- Keeps the inner rings of two ball bearings apart while a screw clamps them together on a turning shaft.
- The shaft is 15.01 mm in diameter. The facing sides of the rings are 49 mm apart. The outer rings seat on two shoulders in the housing, also 49 mm apart.
- The inner rings are about 21 mm across; the outer rings, which stand still, begin at 22 mm. The housing's bore between the bearings is 30 mm.
- Clamping force: about 5 kN from one M5 screw. Speed: 600 rpm.
- It is laid loose in the housing between the bearings, and the shaft is then pressed through all three. The space is closed and cannot be oiled later.
- 120 a year.

The length is given: 49 mm, with both ends square so the clamped rings stay true. Clamped, the sleeve must not be shorter than the distance between the housing's shoulders, or the screw pulls the inner rings together through the balls and ruins the bearings. The screw shortens it by 0.01 mm, so it is made 49.03 to 49.05 mm long, for shoulders 49 ± 0.02 mm apart. The choices are bore, outside and material.

The bore is 15.1 mm, 0.09 mm over the shaft, enough for the shaft to pass freely and still keep the sleeve central. Before that the sleeve can lie 5 mm off centre in the housing, so a 14.9 mm pin through the far bearing holds it in line, and the shaft pushes the pin out. The outside is 20 mm. That covers most of the inner ring's side but stays 1 mm clear of the standing outer ring all round, which a sleeve filling the housing would rub.

The ring's section is 135 mm², so 5 kN presses it to 37 MPa, far below yield. Stainless 303 cuts freely and needs no coating, which would alter the length and could flake into the bearings. The piece is drilled from bar and parted off slightly long. Parting does not leave an end square enough, so both ends are faced to length, parallel within 0.01 mm, and the piece is tumbled to remove burrs.

CAD program (FreeCAD, mm):

```python
"""Jack shaft spacer."""

import FreeCAD as App
import Part
from FreeCAD import Vector

B6202 = (15, 35, 11)
SPACER_PLAY = 0.1
QUILL_L = 68
QUILL_SPIGOT_L = 3
JACK_COLLAR_D = 20
JACK_SPACER = (B6202[0] + SPACER_PLAY, JACK_COLLAR_D, QUILL_L + QUILL_SPIGOT_L - 2 * B6202[2])  # bore, outside, length


def disc(d, z0, z1):
    return Part.makeCylinder(d / 2, abs(z1 - z0), Vector(0, 0, min(z0, z1)))


def ring(bore, outside, height):
    sleeve = disc(outside, 0, height)
    return sleeve.cut(disc(bore, -1, height + 1))


result = ring(*JACK_SPACER)
Part.show(result)
```
